- One half of a saw's closed rear handle, away from the motor. Hand load 150 N; live switch inside. 20,000 a year.
- Datum: arbor axis, blade's plane; X forward, Y up, Z away from the motor. The other half meets it near Z 0.
- Body: hood of radius 110 at Z 0 and 109.4 at Z 22, with a chip channel up to Y 119 from X 3.4 forward; three lugs, Z 0 to -5, on radius 122 at 118°, 150° and 180°.
- Seven 4.2 x 22 tapping screws from the other half, heads at Z -8: through the lugs, and at (-112, 124), (-171, 129), (-207, 56), (-182, -4).
- Switch: X -203 to -176, Y 86 to 102, 20 mm thick; trigger 15 mm thick in front.
- Safety button at (-186, 113): stops at Z -6.5; its 5 mm spring ends at Z 18.
- Cord guard: 14.9 mm neck at (-241, 2), sloping 6°.
- Soft grip: 4.9 mm pegs at (-232.5, 36), (-222, 76), (-206, 106).

A hand surrounds live parts here, so the shell is flame-retardant glass filled nylon, PA6-GF30 V0. It is moulded with 2.5 mm walls and opens along Z. The closed loop ties the grip to the body at top and bottom, so neither end has to carry the 150 N alone. The shell's strength remains to be tested.

The screw bosses have two lengths. At the lugs they end at Z 0, so the 5 mm lug is clamped between the halves. Elsewhere they reach Z -5 and meet the other half. The screws bite 14 mm and 19 mm in holes that narrow from 3.6 mm and 3.7 mm at the mouth to 3.3 mm at the screw's tip.

Ribs cradle the switch, and the seam is notched for the trigger with 0.3 mm at its side. One post stops the safety button at Z -6.5 and holds its spring in a 5.6 mm pocket. Half-round notches at the seam hold the cord guard's neck and the grip's pegs. The front edge follows the hood, 0.5 mm away at the seam and 1.5 mm at Z 22, as both taper; its top end stops at X 3, 0.4 mm short of the chip channel at the seam. A 0.4 mm recess takes the rating label.

CAD program (FreeCAD, mm):

```python
"""Right handle."""

import FreeCAD as App
import Part
from FreeCAD import Vector
from math import acos, copysign, cos, radians, sin, tan

WALL = 2.5
DRAFT = 1.5
HANDLE_HALF, HANDLE_R = 22, 110.5
FRAME = [(3, 122, 2), (-170, 142.5, 150), (-213.5, 134, 11), (-207.2, 113, 3), (-145, 120, 110), (-94, 104, 11), (-131, 60, 90), (-141, 19, 5),
         (-239.5, 19, 5), (-243, -15, 5), (-130, -18, 8), (-122, -29, 3), (-90, -29, 2), (3, 90, 2)]
FRAME_EDGES = [8, 8, 9, 4, 4, 4, 4, 6, 4, 3, 2, 0.3, 0.3, 0.3]
FRAME_ROUND = [(-0.05, 0), (0.35, 0.05), (0.62, 0.19), (0.83, 0.44), (0.95, 0.74), (1, 1)]
GRIP = [(6, -235, -197, 16.5, 0.62), (16, -235, -198, 16.5, 0.62), (26, -234, -199, 16.5, 0.62), (36, -232.5, -196, 16.5, 0.62),  # y, back, front, half width, fullness
        (46, -230.5, -190.5, 17, 0.62), (56, -228, -185.5, 17.5, 0.62), (66, -225.5, -181.5, 17.5, 0.62), (76, -222, -177.5, 18, 0.67),
        (86, -217.5, -167.5, 19, 0.75), (96, -211, -165.5, 20.3, 0.75), (106, -206, -163, 21.2, 0.75), (116, -205, -160.5, 21.5, 0.75),
        (126, -206, -158, 21.2, 0.75)]
PAD_PEGS = [(back, y) for y, back, *_ in (GRIP[3], GRIP[7], GRIP[10])]
LUG_ANGLES = (118, 150, 180)
LUG_R = 122
LUG_Z = -5
LUGS = [(LUG_R * cos(radians(a)), LUG_R * sin(radians(a))) for a in LUG_ANGLES]
HANDLE_SCREWS = [(-112, 124), (-171, 129), (-207, 56), (-182, -4)]
SWITCH_X = (-203, -176)
SWITCH_Y = (86, 102)
SWITCH_HALF = 10
TRIGGER_HALF = 7.5
BUTTON_AT = (-186, 113)
BUTTON_Z = -13.5
BUTTON_SEAT = 18
BUTTON_TRAVEL = 4.5
CORD = App.Placement(Vector(-241.2, 2, 0), App.Rotation(Vector(0, 0, 1), -6))


def rect(x0, x1, y0, y1, r=0.5):
    return [(x0, y0, r), (x1, y0, r), (x1, y1, r), (x0, y1, r)]


def outline(corners, z=0, inset=0):
    """Anticlockwise outline through corners (x, y, radius), with all sides, or each side, moved in."""
    n, arcs = len(corners), []
    inset = inset if isinstance(inset, list) else [inset] * n
    points = [Vector(x, y, z) for x, y, _ in corners]
    for i, p in enumerate(points):
        a, b = (p - points[i - 1]).normalize(), (points[(i + 1) % n] - p).normalize()
        turn = a.cross(b).z
        p = p + (b * inset[i - 1] - a * inset[i]) * (1 / turn)
        r = max(corners[i][2] - copysign(0.5, turn) * (inset[i - 1] + inset[i]), 0.4)
        half_angle = acos(a.dot(b)) / 2
        reach = r * tan(half_angle)
        middle = p + (b - a).normalize() * (r / cos(half_angle) - r)
        arcs.append((p - a * reach, middle, p + b * reach))
    edges = []
    for arc, after in zip(arcs, arcs[1:] + arcs[:1]):
        edges += [Part.Arc(*arc).toShape(), Part.LineSegment(arc[2], after[0]).toShape()]
    return Part.Wire(edges)


def pad(corners, root, tip, inset=0, draft=DRAFT):
    """Drafted prism that has the outline's size at its tip."""
    return Part.makeLoft([outline(corners, root, inset - abs(tip - root) * tan(radians(draft))), outline(corners, tip, inset)], True, True)


def post(at, d, root, tip, draft=DRAFT):
    """Drafted boss or core pin, d across at its tip."""
    length = abs(tip - root)
    r_root, r_tip = d / 2 + length * tan(radians(draft)), d / 2
    r_low, r_high = (r_root, r_tip) if tip > root else (r_tip, r_root)
    return Part.makeCone(r_low, r_high, length, Vector(*at, min(root, tip)))


def peg(d, x, y):
    return Part.makeCylinder(d / 2, 10, Vector(x + 6, y, 0), Vector(-1, 0, 0))


def block(x0, x1, y0, y1, z0, z1):
    return Part.makeBox(x1 - x0, y1 - y0, z1 - z0, Vector(x0, y0, z0))


def grip_form(inset):
    wires = []
    for y, back, front, half, full in GRIP:
        mid, top, edges = (back + front) / 2, half - inset, []
        ends = (back + 1.05 * inset, front - 1.05 * inset)
        for end in ends:
            curve = Part.BezierCurve()
            curve.setPoles([
                Vector(end, y, -1),
                Vector(end + copysign(0.35, mid - end), y, full * top),
                Vector(mid + (end - mid) * full, y, top),
                Vector(mid, y, top),
            ])
            edges.append(curve.toShape())
        edges.append(Part.LineSegment(Vector(ends[1], y, -1), Vector(ends[0], y, -1)).toShape())
        wires.append(Part.Wire(edges))
    return Part.makeLoft(wires, True, False, False, 8)


def handle_form(inset):
    half = HANDLE_HALF - inset
    sections = [outline(FRAME, up * half, [inset + edge * over + up * 0.4 for edge in FRAME_EDGES]) for up, over in FRAME_ROUND]
    frame = Part.makeLoft(sections, True, False, False, 8)
    return frame.cut(post((0, 0), 2 * (HANDLE_R + inset), HANDLE_HALF + 1, -2, 1)).fuse(grip_form(inset))


def handle_notches():
    """What opens the seam of a half: trigger, cord guard and grip pegs."""
    guard = peg(15, 0, 0)
    guard.Placement = CORD
    notches = [pad(rect(SWITCH_X[1] - 1, -140, SWITCH_Y[0] + 0.5, 117), -1, TRIGGER_HALF + 0.3, draft=1), guard]
    return notches + [peg(5, x, y) for x, y in PAD_PEGS]


def handle_half(inside, holes):
    """A half shell above the seam with its bosses, and the ribs that cradle the switch."""
    (x0, x1), (y0, y1) = SWITCH_X, SWITCH_Y
    cradle = pad(rect(x0 - 15, x1 + 15, y0 + 7.2, y0 + 8.8), HANDLE_HALF, 3, draft=0.7)
    cradle = cradle.fuse(pad(rect(x0 + 3, x0 + 4.6, y0 - 4, y1 + 3), HANDLE_HALF, 3, draft=0.7))
    cradle = cradle.cut(pad(rect(x0, x1, y0, y1, 0.4), 0, SWITCH_HALF, draft=0.7))
    room = handle_form(WALL).fuse(block(-260, 20, -40, 160, -12, 0)).cut(cradle)
    for shape in inside:
        room = room.cut(shape)
    half = handle_form(0).fuse(block(-250, 10, -35, 150, -10, -0.5)).cut(room)
    for shape in [*handle_notches(), *holes]:
        half = half.cut(shape)
    return half


top = HANDLE_HALF
bosses = [post(p, 8.2, top, z, 0.7).cut(post(p, 3.15, z, top, 0.55)) for places, z in ((LUGS, 0), (HANDLE_SCREWS, LUG_Z)) for p in places]
stop = BUTTON_Z + 2.5 + BUTTON_TRAVEL
half = handle_half([*bosses, post(BUTTON_AT, 9, top, stop, 0.7)], [post(BUTTON_AT, 5.6, stop, BUTTON_SEAT, 0.7)])
half = half.cut(pad(rect(-207, -152, -10, 11, 1.5), top + 1, top - 0.4))  # recess for the rating label

result = half
Part.show(result)
```
